Case for a running-text display that sits on top of an exhibition stand, on a beam 80 mm wide. Datum: the left end as seen from the front, the underside, and the middle of the depth.

The display board is 798.6 × 137 mm, with light blocks 768 × 128 mm centred on it. It stands on four pillars, 60 mm long, that are screwed with M4 to the rear wall at 50 and 750 mm along, 27.5 and 117.5 mm up. From pillar to light face is 22.6 mm. A tinted window, 3 mm thick and as large as the board, goes 0.4 mm ahead; the case must hold it in front.

Separate end plates close the ends. Their tabs lie under the roof, with M4 threads 12 mm from each end, 10 mm either side of the middle. A cable gland needs a 16.2 mm hole in the rear, 740 mm along and 72 mm up.

The display weighs 1.1 kg. Our tumbler takes 300 mm. Two a year.

Everything slides in from the ends, so the case can be one folded channel, open to the front, in 2 mm 5052. Laser and press brake need no tooling: the two lips are bent first, then floor and roof.

Inside depth is the stack: 60 + 22.6 + 0.4 + 3 = 86 mm, so the case is 90 mm deep. The height is 145 mm, which leaves 137 mm between the bends for board and window. It is 800 mm long.

The 12 mm lips keep the window in. They leave 121 mm open, so they cover 3.5 mm of the light blocks at top and bottom; the outermost dots are partly hidden, and text should avoid them.

The rear wall has four 4.5 mm holes for the pillars and one for the gland; the roof has four for the end plates' tabs. At 800 mm the case is too long to tumble, so its edges are broken 0.3 mm by hand.

The part in build123d (millimetres):

```python
"""Header case. A folded channel that opens to -x; its two lips frame the window."""

from types import SimpleNamespace as Sizes
from build123d import *

CLEAR = {3: 3.4, 4: 4.5, 5: 5.5, 6: 6.6, 8: 9}  # ISO 273 medium
EDGE_BREAK = 0.3  # on cut edges that a hand meets
HEADER = Sizes(l=800, d=90, h=145, t=2, radius=2, lip=12, window=3, play=0.4, end_play=0.7, gland=(72, 740))
HEADER_END = Sizes(foot=28, hole=18, tab_w=40, tab_l=20, screws=20, screw_z=12)
MATRIX = Sizes(block=64, t=8, count=12, rows=2, gap=0.4, board=1.6, driver=(200, 80, 30), posts=(700, 90), boss=8, boss_h=13, stud=6)
GLAND = Sizes(names=("Cable gland", "Gland nut"), d=16, hole=16.2, bore=10.2, af=19, h=23, thread=8, nut=22, nut_h=5)
X, Y, Z = Vector(1, 0, 0), Vector(0, 1, 0), Vector(0, 0, 1)
DOWN = (Align.CENTER, Align.CENTER, Align.MAX)


def at(origin, z_dir=Z, x_dir=None):
    """A place with its z, and if it matters its x, along the given ways."""
    z_dir = Vector(z_dir)
    return Plane(origin=origin, z_dir=z_dir, x_dir=x_dir or (Y if abs(z_dir.X) > 0.9 else X)).location


def grid(across, along):
    return [(x * across / 2, y * along / 2) for x in (-1, 1) for y in (-1, 1)]


def drilled(d, depth):
    """A hole down from each current location."""
    Cylinder(d / 2, depth, align=DOWN, mode=Mode.SUBTRACT)


def bent(corners, t, radius):
    """The section of a bent sheet, from the corners of its outside, which turns to the left."""
    with BuildSketch() as section:
        with BuildLine():
            FilletPolyline(*corners, radius=radius + t)
            offset(amount=t, side=Side.LEFT)
        make_face()
    return section.sketch


def cut_edges(sheet, t):
    """The edges of a folded sheet's outline on both its sides, which are broken by hand; those of up to 5 t, here the ends of the lips and bends, are drawn sharp"""
    sides = [face for face in sheet.faces() if 2 * face.area > t * face.outer_wire().length]
    edges = [edge for face in sides for edge in face.outer_wire().edges()]
    return [edge for edge in edges if edges.count(edge) == 1 and edge.length > 5 * t]


HEADER_GLAND = at((HEADER.d / 2, *HEADER.gland), X)
HEADER_PILLARS = [at((HEADER.d / 2, HEADER.h / 2 + y, HEADER.l / 2 + z), X) for z, y in grid(*MATRIX.posts)]
HEADER_SCREWS = [at((x, HEADER.h, HEADER.l / 2 + z), Y) for x, z in grid(HEADER_END.screws, HEADER.l - 2 * HEADER_END.screw_z)]

h, half = HEADER, HEADER.d / 2
section = bent([(-half, h.lip), (-half, 0), (half, 0), (half, h.h), (-half, h.h), (-half, h.h - h.lip)], h.t, h.radius)
with BuildPart() as case:
    extrude(section, amount=h.l, dir=Z)
    for spots, d in (([HEADER_GLAND], GLAND.hole), (HEADER_PILLARS + HEADER_SCREWS, CLEAR[4])):
        with Locations(*spots):
            drilled(d, h.t)
    chamfer(cut_edges(case, h.t), EDGE_BREAK)

result = case.part
```
